It carries the steered front wheels of a grader model and lets them follow uneven ground. 20,000 a year.

From the axle's middle in mm, x forward, y left, z from the floor: a 1.2 steel pin runs lengthwise at z 9.8 through a window in the nose. The window is open below and 3.8 long, the nose is 4.0 wide, and the window's roof is at z 11.8 in the middle. The roof rises by 1° toward the nose's sides, where its edges are rounded by 0.2. The axle should rock at least 5° each way and then stop there.

At y ±7.5 each steering knuckle brings an upright 1.6 king pin, with its shoulder at z 8.6 and its end closed over from z 10.15. The knuckle's arms, 2.4 wide and reaching from z 7.0 to 8.2, point ahead and behind. Steering should stop between 15° and 25°. The wheel leaves a radius of 1.9 free round the king pin. A hand on the nose puts 12.5 N on each tyre, at y ±11.5.

The king pin's eye is the tight spot. It has 1.5 mm of height, and beside the 1.65 mm hole about 1.35 mm of width remains. There 12.5 × 4 = 50 N·mm gives about 100 MPa, too much for plastic but fine for die-cast zinc, which yields at over 200.

Toward the middle the beam deepens into a web 3.0 mm wide and 4.0 mm high. Its top is at z 11.4 and meets the window's edge after 12.2°. A boss 3.6 mm long leaves 0.1 mm at each end of the window. The web's ends at y ±5.7 are the steering stops, where the knuckle's arms meet them at 20°.

The casting's outline has draft up and down from the pivot's height. The ends of the boss, of the web and of the ledge along the back have 1° too, which is at most 0.05 mm over their height; upright, they would drag in the die. Pivot and king pin holes are drilled afterwards with 0.05 mm of play, and the axle is painted.

CAD program (CadQuery, mm):

```python
"""Front axle."""

from math import cos, radians, sin
import cadquery as cq

DRAFT = 1
PLAY = 0.05
AXLE_PIN = (1.9, (1.3, 2.5), (1.2, 7.5))  # knurled under its head, which ends the pressing
AXLE_HOLE = AXLE_PIN[2][0] + PLAY
TYRE_R = 7.0
HUB_D = 3.2
AXLE_W, AXLE_BOSS = 3.0, 3.6
AXLE_Z = 9.8
LEDGE = (2.3, 5.2)
KING_Y, KING_Z, KING_D = 7.5, (TYRE_R + HUB_D / 2, 10.1), 1.6  # underside and top of the axle's eye
ARM_W = 2.4
STEER = 20

(under, top), w = KING_Z, AXLE_W / 2
stop = KING_Y - (ARM_W / 2 + w * sin(radians(STEER))) / cos(radians(STEER))  # steering arm or horn meets the end of the web
lean = sin(radians(DRAFT)) / cos(radians(DRAFT))  # draft per mm of height, for the ends of web and ledge

outline = cq.Sketch().rect(AXLE_W, 2 * (KING_Y + w + 0.1)).vertices().fillet(w - 0.1)
side = (
    cq.Workplane("YZ", origin=(-2, 0, 0))
    .polyline([(0, 7.4), (2, 7.4), (stop, 6.9), (stop + (under - 6.9) * lean, under), (10, under), (10, top), (3.7, top), (2.3, 11.4), (0, 11.4)])
    .close()
    .extrude(4)
    .edges(cq.selectors.NearestToPointSelector((0, 3.7, top)))
    .fillet(2)
)
# ledge along its back; its ends open upward
ledge_ends = (
    cq.Workplane("YZ", origin=(-3, 0, 0))
    .polyline([(LEDGE[0], 8), (LEDGE[1], 8), (LEDGE[1] + 4 * lean, 12), (LEDGE[0] - 4 * lean, 12)])
    .close()
    .extrude(3)
)
ledge = (
    cq.Workplane("XZ", origin=(0, LEDGE[1] + 1, 0))
    .polyline([(-2, 8.6), (-0.8, 8.9), (-0.3, 11.5), (-2, 11.5)])
    .close()
    .extrude(LEDGE[1] - LEDGE[0] + 2)
    .edges(cq.selectors.NearestToPointSelector((-0.8, sum(LEDGE) / 2, 8.9)))
    .fillet(0.4)
    .intersect(ledge_ends)
)
king_hole = cq.Workplane("XY", origin=(0, KING_Y, under)).circle((KING_D + PLAY) / 2).extrude(top - under)
# the boss is full length at the pivot's height
boss_ends = cq.Workplane("XY", origin=(0, 0, AXLE_Z)).rect(AXLE_BOSS, AXLE_BOSS).extrude(AXLE_BOSS / 2, taper=DRAFT, both=True)
boss = cq.Workplane("YZ", origin=(-2, 0, AXLE_Z)).circle(3.0 / 2).extrude(4).intersect(boss_ends)
axle_hole = cq.Workplane("YZ", origin=(-2, 0, AXLE_Z)).circle(AXLE_HOLE / 2).extrude(4)

axle = (
    cq.Workplane("XY", origin=(0, 0, AXLE_Z))
    .placeSketch(outline)
    .extrude(3.3, taper=DRAFT, both=True)
    .intersect(side)
    .cut(ledge)
    .cut(king_hole)
    .mirror("XZ", union=True)
    .union(boss)
    .cut(axle_hole)
)

result = axle
```
